Job: let an upright push rod hang on a turning crank pin, in a walking robot that fits in a hand. 120 a year.

Take the robot's middle plane as datum and measure outward. The crank's journal ends at 3.9 mm. From there a steel pin, 1.16 mm in diameter, reaches to 6.3 mm. The push rod is a tinned 1.0 mm steel wire, square to the pin, with its axis crossing the pin's axis at 8.0 mm. It must be fixed for good and stay square.

The pin circles at 10 to 12 turns a second and can press with 12 N when the motor stalls. A little oil is allowed. Whatever fixes the rod must not reach the running surface.

One small turned piece does both jobs: a bearing at one end and a holder for the rod at the other. It is brass C360, which runs on steel and takes solder, 2.2 mm in diameter and 4.95 mm long, starting 0.1 mm outside the journal.

The bearing bore is reamed 1.2 mm, which gives 0.04 mm of play. It is blind, 2.85 mm deep, and 2.3 mm of the pin runs in it. At stall, 12 N over 1.16 × 2.3 mm averages 4.5 MPa. The rod pulls 2.85 mm outside the middle of that length, so the edges can see 38 MPa, but only briefly.

The rod's cross hole is 1.05 mm, drilled 4.0 mm from the inner end, so 0.05 mm is left for solder. About 0.6 mm of solid brass stands between the two holes, and solder can't run through into the bearing. Both are made in one jig, which keeps them square.

The model, in CadQuery:

```python
"""Crank bush. z = 0 is its inner end, 4.0 mm from the robot's middle plane; z runs outward, and the push rod stands along y."""

import cadquery as cq

WIRE_D = 1.0  # the push rod
SOLDER_PLAY = 0.05
END_PLAY = 0.1
PIN_SEAT = WIRE_D + SOLDER_PLAY
EDGE = 0.1
JOURNAL_END = 3.9
CRANK_PIN_HOLE = 1.2
ROD_Y = 8.0
BUSH_D, BUSH_Y, BUSH_END, BUSH_DEPTH = 2.2, JOURNAL_END + END_PLAY, 8.95, 2.85

blank = cq.Workplane("XY").circle(BUSH_D / 2).extrude(BUSH_END - BUSH_Y).edges("%CIRCLE").chamfer(EDGE)
pin_seat = (
    cq.Workplane("XZ", origin=(0, 0, ROD_Y - BUSH_Y))
    .circle(PIN_SEAT / 2)
    .extrude(BUSH_D, both=True)
)
bush = blank.faces("<Z").workplane(origin=(0, 0, 0)).hole(CRANK_PIN_HOLE, BUSH_DEPTH).cut(pin_seat)

result = bush
```
